Two tubular rods keep a robot's wrist level, and each end needs an eye that turns on a pin. The eye holds two 6005 ball bearings (25 x 47 x 12) side by side. The rod is a mild steel tube, 26.9 x 5, whose axis lies 11 mm from the pair's inner face. It starts 27 mm from the pivot with a 19 mm spigot, 2 mm long, behind a 45° bevel for a butt weld.

Bearings go in from one side. In two of the places that side is free and must be covered; in the other two as little as 2 mm is free beside the eye. One piece should serve all four, so 1,200 are made a year. Pull and push reach 5 kN, twice the resting load, and the pivots must end up parallel.

The eye is welded to a mild steel tube, so it is S235 too, turned to a ring 68 mm across and 36 wide. Beside the bearings 10.5 mm of wall remains: 5,000 / (2 x 10.5 x 29) = 8 MPa.

A flat 29 mm from the pivot takes the tube, with a socket 2 mm deep for its spigot. A 3 mm vent lets hot air out while the weld closes.

Welding pulls the ring out of shape, so the 47 mm seat is bored afterwards, both eyes of a rod in one fixture. That also makes the pivots parallel.

A 7 mm lip stops the bearings on one side. Behind them the open side has both answers: a groove for a circlip, 49.5 mm across, where a cap has no room, and four M5 threads on a 57.4 mm circle for a cap where there is room.

The part in build123d (millimetres):

```python
"""Level eye. The pivot is the z axis and the tube leaves toward +x; z = 0 is the lip's outer face, 7 mm from the bearings' inner face, and the open side is at z = 36."""

import math
from typing import NamedTuple
from build123d import *

UP = (0, 0, 1)
LEFT = (0, 1, 0)
FORE = (1, 0, 0)
LEAD = 0.5
PITCH = {3: 0.5, 4: 0.7, 5: 0.8, 6: 1, 8: 1.25, 10: 1.5, 12: 1.75, 16: 2, 20: 1.5}  # M20 is the fine thread of panel fittings
REAMED = 0.2


class Holes(NamedTuple):
    """A pattern of holes, entering the xy plane of place from its +z side."""
    place: Location
    spots: list
    d: float
    deep: float
    kind: str = "drill"  # drill, ream, tap or countersink
    through: bool = True
    sink: tuple = (0, 0)  # counterbore: across, deep
    point: float = 0  # the cone that the drill leaves, over its diameter


class Seat(NamedTuple):
    """A machined face, and the bores under it."""
    place: Location
    face: float  # across; 0 if the face stays as it is
    steps: list  # (across, deep), each deeper than the one before
    cored: float = 0


def at(point, way=UP, turn=0):
    """A place whose z points along way, and whose x points forward where it can."""
    way = Vector(way).normalized()
    ahead = Vector(LEFT) if abs(way.Y) < 1e-9 and abs(way.X) > 1e-9 else Vector(FORE) - way * way.X
    return Location(Plane(point, x_dir=ahead, z_dir=way)) * Rot(0, 0, turn)


def polar(r, angle, centre=(0, 0)):
    return (centre[0] + r * math.cos(math.radians(angle)), centre[1] + r * math.sin(math.radians(angle)))


def ring(r, count, start=0):
    return [polar(r, start + 360 * k / count) for k in range(count)]


def tapped(place, spots, size, deep, through=False):
    return Holes(place, spots, size, deep, "tap", through)


def level(z, way=UP):
    return at((0, 0, z), way)


def outline(*points):
    """A face through corners (u, v), or (u, v, radius) where one is rounded."""
    stops = []
    for before, here, after in zip(points[-1:] + points[:-1], points, points[1:] + points[:1]):
        p = Vector(*here[:2])
        a, b = (Vector(*before[:2]) - p).normalized(), (Vector(*after[:2]) - p).normalized()
        r, half = sum(here[2:]), math.radians(a.get_angle(b)) / 2
        stops.append([p + a * (r / math.tan(half)), p + (a + b).normalized() * (r / math.sin(half) - r), p + b * (r / math.tan(half))] if r else [p])
    return joined(stops)


def joined(stops):
    """A face through stops, each a point or the three points of an arc."""
    points, edges = [p for stop in stops for p in stop], []
    if sum(a.cross(b).Z for a, b in zip(points, points[1:] + points[:1])) < 0:
        stops = [stop[::-1] for stop in stops[::-1]]
    for here, after in zip(stops, stops[1:] + stops[:1]):
        edges += [Edge.make_three_point_arc(*here)] if len(here) == 3 else []
        edges += [Edge.make_line(here[-1], after[0])] if (here[-1] - after[0]).length > 1e-6 else []
    return Face(Wire(edges))


def panel(u0, u1, v0, v1, r=0):
    return outline((u0, v0, r), (u1, v0, r), (u1, v1, r), (u0, v1, r))


def prism(sketch, axis, start, end, draft=0, edge=(0, 0)):
    """The sketch drawn along an axis (x: it shows y, z; y: x, z; z: x, y), narrowing by draft, its two rims rounded by edge."""
    way = -1 if axis == "y" else 1
    high = abs(end - start)
    solid = Solid.extrude_taper(sketch, (0, 0, high), draft) if draft else Solid.extrude(sketch, (0, 0, high))
    for r, end_face in zip(edge, (0, -1)):
        solid = solid.fillet(r, solid.edges().group_by(Axis.Z)[end_face]) if r else solid
    solid = solid if way * (end - start) > 0 else solid.mirror(Plane.XY)
    return solid.moved(Location({"x": Plane.YZ, "y": Plane.XZ, "z": Plane.XY}[axis].offset(way * start)))


def cut(sketch, axis, start, end, draft=0, place=Location()):
    add(prism(sketch, axis, start, end, draft).moved(place), mode=Mode.SUBTRACT)


def chamfered(profile):
    """The corners (r, z) of a turned profile whose points may carry a chamfer as a third number."""
    points = []
    for before, here, after in zip(profile[-1:] + profile[:-1], profile, profile[1:] + profile[:1]):
        for other in (before, after) if len(here) > 2 else ():
            share = here[2] / math.dist(here[:2], other[:2])
            points.append((here[0] + (other[0] - here[0]) * share, here[1] + (other[1] - here[1]) * share))
        points += [here] if len(here) == 2 else []
    return points


def spun(profile):
    return Solid.revolve(Face(Wire.make_polygon([(r, 0, z) for r, z in chamfered(profile)])), 360, Axis.Z)


def turn(profile, place=Location(), mode=Mode.ADD):
    add(spun(profile).moved(place), mode=mode)


def tube(inner, outer, z0, z1, edge=0):
    """The profile of a plain ring, by its diameters."""
    lead = (edge,) if edge else ()
    return [(inner / 2, z0), (outer / 2, z0, *lead), (outer / 2, z1, *lead), (inner / 2, z1)]


def stairs(steps, lead=0):
    """The profile of a stepped hole under z = 0."""
    profile, top = [(0, 0)], 0
    for across, deep in steps:
        profile += [(across / 2 + lead, 0), (across / 2, -lead)] if lead and not top else [(across / 2, -top)]
        profile.append((across / 2, -deep))
        top = deep
    return profile + [(0, -top)]


def drill(*patterns):
    for h in patterns:
        steps = [h.sink] * bool(h.sink[0]) + [(h.d, h.deep)]
        if h.kind == "tap" and not h.through:
            steps.append((h.d - PITCH[h.d], h.deep + 2 * PITCH[h.d]))
        if h.kind == "ream" and not h.through and not h.point:
            steps.append((h.d - REAMED, h.deep + 1))
        profile = stairs([(h.d, h.deep)], (h.sink[0] - h.d) / 2) if h.kind == "countersink" else stairs(steps)
        hole = spun([*profile[:-1], (0, profile[-1][1] - h.point * steps[-1][0])])
        add([hole.moved(h.place * Pos(*spot)) for spot in h.spots], mode=Mode.SUBTRACT)


def bore(*seats):
    for seat in seats:
        if seat.steps:
            turn(stairs(seat.steps, LEAD), seat.place, Mode.SUBTRACT)


B6005 = (25, 47, 12)
DRIVE_FLAT = 37
DRIVE_TUBE = (35, 4)
EYE_R = 34
EYE_WIDE = 36
EYE_LIP = 7
EYE_FLAT = 29
EYE_RING = ring(28.7, 4, 45)
LEVEL_SPIGOT = 19  # a levelling tube ends in a thin spigot that backs the root, behind a 45 degree bevel that the weld fills
EYE_TIGHT, SOCKET_DEEP, SOCKET_PLAY = 0.015, 2, 0.3  # the ball bearings' seat is K7
DRIVE_SOCKET, LEVEL_SOCKET = (Seat(at((flat, 0, z), FORE), 0, [(across + SOCKET_PLAY, SOCKET_DEEP)]) for flat, z, across in ((DRIVE_FLAT, 0, DRIVE_TUBE[0]), (EYE_FLAT, EYE_WIDE / 2, LEVEL_SPIGOT)))
LEVEL_EYE = tube(B6005[1] - 6, 2 * EYE_R, 0, EYE_WIDE, LEAD)
LEVEL_EYE_SEAT = Seat(level(EYE_WIDE), 0, [(B6005[1] - EYE_TIGHT, EYE_WIDE - EYE_LIP)])
LEVEL_EYE_TAPS = tapped(level(EYE_WIDE), EYE_RING, 5, 12)
LEVEL_VENT = Holes(LEVEL_SOCKET.place, [(0, 0)], 3, 10)  # lets the tube breathe while it is welded
EYE_SPIGOT = EYE_WIDE - EYE_LIP - 2 * B6005[2]
EYE_GROOVE, EYE_GROOVE_Z = (49.5, 1.85), EYE_WIDE - EYE_SPIGOT  # across, wide: for a circlip DIN 472 47 x 1.75, right behind the bearings

with BuildPart() as eye:
    turn(LEVEL_EYE)
    cut(panel(EYE_FLAT, 2 * EYE_R, -EYE_R, EYE_R), "z", 0, EYE_WIDE)
    bore(LEVEL_EYE_SEAT, LEVEL_SOCKET)
    turn(tube(0, EYE_GROOVE[0], 0, EYE_GROOVE[1]), level(EYE_GROOVE_Z), Mode.SUBTRACT)
    drill(LEVEL_EYE_TAPS, LEVEL_VENT)

result = eye.part
```
